The undriven end of a pool cleaner's brush needs a piece that closes its tube and carries it in a bearing. From the tube's end face: the tube is 40 mm outside and 36 mm inside, with three inner keys, 2 mm wide and 2 mm high, evenly spaced; a soft mat 44.4 mm across covers it up to 6.4 mm short of the end. A fixed HDPE bushing begins 2.9 mm beyond the end with a 23 mm flange, and is 15.5 mm long; its bore narrows from 14.5 to 14.2 mm. Beyond it there is room up to 25 mm from the tube. The driven end has a plug with the same collar and shoulder, in a like bushing. The brush turns at 120 rpm in gritty water, and the floor presses on it with some 3 N. Build volume is 60,000 a year.

Acetal runs well on HDPE in water and moulds to a close journal, so one injection-moulded piece does both jobs.

A skirt reaches 20 mm into the tube, with three slots that fit over its keys, so tube and journal turn together. A collar also closes round the outside of the tube's end and stops just short of the mat, which therefore can't creep along.

The journal is 14 mm across and ends 18.5 mm beyond the tube, just through the bushing. It has 0.3 to 0.5 mm of play, enough for grit to wash out. A shoulder 0.4 mm from the bushing's flange holds the brush endways, so no screw or clip is needed. The journal is hollow, with a wall of about 2.4 mm, to keep it from sinking out of round.

The part in CadQuery (millimetres):

```python
"""Idle plug."""

import cadquery as cq

WALL = 2.5
DRAFT = 0.6
MAT_R = 22.2
TUBE_D = 40
TUBE_WALL = 2
PLUG_X = 120.5
PLUG_CUP = 6
JOURNAL_D = 14
SIDE = 145


def lead_on(d, z, way):
    """What chamfers the end of a spigot that runs that way from z."""
    return turned((d / 2 - 0.6, z), (d / 2 + 0.6, z), (d / 2 + 0.6, z + way * 1.2))


def turned(*profile):
    """A solid of revolution about z from (radius, z) corners."""
    return cq.Workplane("XZ").polyline(profile).close().revolve(360, (0, 0, 0), (0, 1, 0))


TUBE_KEYS = 3


def brush_plug(journal_end):
    """Keyed to the tube, and shut in by the bushing; z = 0 lies at the collar's lip, and the tube's end face at z = 6."""
    bore, top = TUBE_D / 2 - TUBE_WALL, PLUG_CUP + WALL
    body = turned(
        (bore - 0.3, -14), (bore - 0.1, PLUG_CUP),
        (TUBE_D / 2 + 0.3, PLUG_CUP), (TUBE_D / 2 + 0.38, 0),
        (MAT_R + 0.2, 0), (MAT_R + 0.1, PLUG_CUP), (MAT_R - 2.5, top),
        (JOURNAL_D / 2 + 0.1, top), (JOURNAL_D / 2 - 0.15, journal_end),
        (0, journal_end), (0, journal_end - WALL),
        (JOURNAL_D / 2 - 2.5, journal_end - WALL), (JOURNAL_D / 2 - 2.25, PLUG_CUP),
        (bore - 2.3, PLUG_CUP), (bore - 2.08, -14),
    )
    keyways = (
        cq.Workplane("XY", origin=(0, 0, -14))
        .polarArray(bore - 1, 0, 360, TUBE_KEYS)
        .rect(4.4, 2.6)
        .extrude(PLUG_CUP + 14, taper=DRAFT)
    )
    return (
        body
        .cut(lead_on(JOURNAL_D - 0.2, journal_end, -1))
        .cut(lead_on(2 * bore - 0.5, -14, 1))
        .cut(keyways)
    )


result = brush_plug(SIDE - PLUG_X)
```
